Design the positive leg of a type K junction, class 1 to IEC 60584-1, that also springs the junction against hot work. It sits in an alumina tip, 9.5 mm across, whose front face is the datum. A 3.3 mm cavity, its axis 2 mm to one side and 0.5 mm across, ends in a floor 23.9 mm back. From there a 0.8 mm bore, 0.7 mm from the tip's axis, leads on through insulators that end at 247 mm, where a splice takes 3 mm of wire. The leg meets its partner on the axis, 1 to 2 mm ahead of the face, and must press back flush into a slit 1.6 mm wide. The slit is 1.1 mm deep, and 2.4 mm deep beyond 2 mm from the axis. One leg may push with 1 N at most, at up to 800 °C for seconds. We need 2,000 a year.

The leg is type KP nickel-chromium wire, 0.4 mm thick, bent and coiled on a wire former.

The coil has 45 turns of 2.6 mm mean diameter. At 3.0 mm outside it slides in the cavity, which keeps it straight. Its rate is about 80,000 × 0.4⁴ / (8 × 2.6³ × 45) = 0.32 N/mm, so 2 mm of travel gives 0.65 N. The 0.5 mm pitch leaves about 4.5 mm to solid.

From the coil, a leg and a bow of 0.7 mm radius bring the wire out and back to the axis. The bow reaches 4.0 mm from the axis, within the tip's face. The end is upset to 0.8 mm, as half of the weld bead, and stands 2 mm proud. Pressed flush, it clears the slit's floor by 0.3 mm.

The 228 mm tail is dead straight, so that it threads through the bores, and ends 5 mm past the insulators. Long holds at 700 to 800 °C will make the coil creep.

The model, in CadQuery:

```python
"""Positive wire."""

from math import atan, cos, radians, sin, tau
import cadquery as cq

WIRE_D, BEAD_D, BRIDGE_L, BOW_R, BOW_ANGLE, TRAVEL = 0.4, 0.8, 3.1, 0.7, 150, 2
COIL_Y, COIL_R, COIL_PITCH, COILS, BEND_R = 2, 1.3, 0.5, 45, 0.5  # pressed flush: 1.3 N from both
TAIL_L = 228
BEAD = cq.Vector(BEAD_D / 2 - TRAVEL, 0, 0)
LEG_L = (COIL_Y - COIL_R - BRIDGE_L - BOW_R * sin(radians(BOW_ANGLE))) / cos(radians(BOW_ANGLE)) - BEND_R
COIL_X = BEAD.x + BOW_R * (1 - cos(radians(BOW_ANGLE))) + (LEG_L + BEND_R) * sin(radians(BOW_ANGLE))
COIL_TURNS = COILS - 2 * atan(BEND_R / COIL_R) / tau  # the tail leaves in the bow's plane


def wire_path():
    """Centre line of a sensing wire: bridge, bow, leg, coil and tail. Both wires have this shape, half a turn apart."""
    turn = radians(BOW_ANGLE)
    bow_start = BEAD + cq.Vector(0, BRIDGE_L, 0)
    bow_end = bow_start + cq.Vector(1 - cos(turn), sin(turn), 0) * BOW_R
    leg_dir = cq.Vector(sin(turn), cos(turn), 0)
    leg_end = bow_end + leg_dir * LEG_L
    coil_start = leg_end + (leg_dir + cq.Vector(0, 0, 1)) * BEND_R

    top = cq.Plane(origin=(COIL_X, COIL_Y, BEND_R), xDir=(0, -1, 0), normal=(1, 0, 0))
    helix = cq.Wire.makeHelix(COIL_PITCH, COIL_PITCH * COIL_TURNS, COIL_R, lefthand=True)
    coil = helix.moved(top.location).Edges()[0]
    coil_end, coil_dir = coil.endPoint(), coil.tangentAt(1)
    tail_start = coil_end + (coil_dir + cq.Vector(1, 0, 0)) * BEND_R

    return cq.Wire.assembleEdges(
        [
            cq.Edge.makeLine(BEAD, bow_start),
            cq.Edge.makeTangentArc(bow_start, cq.Vector(0, 1, 0), bow_end),
            cq.Edge.makeLine(bow_end, leg_end),
            cq.Edge.makeTangentArc(leg_end, leg_dir, coil_start),
            coil,
            cq.Edge.makeTangentArc(coil_end, coil_dir, tail_start),
            cq.Edge.makeLine(tail_start, tail_start + cq.Vector(TAIL_L, 0, 0)),
        ]
    )


def sensing_wire():
    butt = cq.Plane.named("ZX", origin=BEAD.toTuple())
    wire = cq.Workplane(butt).circle(WIRE_D / 2).sweep(wire_path(), transition="transformed")
    # its upset end is half of the weld bead
    bead = cq.Workplane(butt).circle(BEAD_D / 2).extrude(BEAD_D / 2)
    return wire.union(bead)


result = sensing_wire()
```
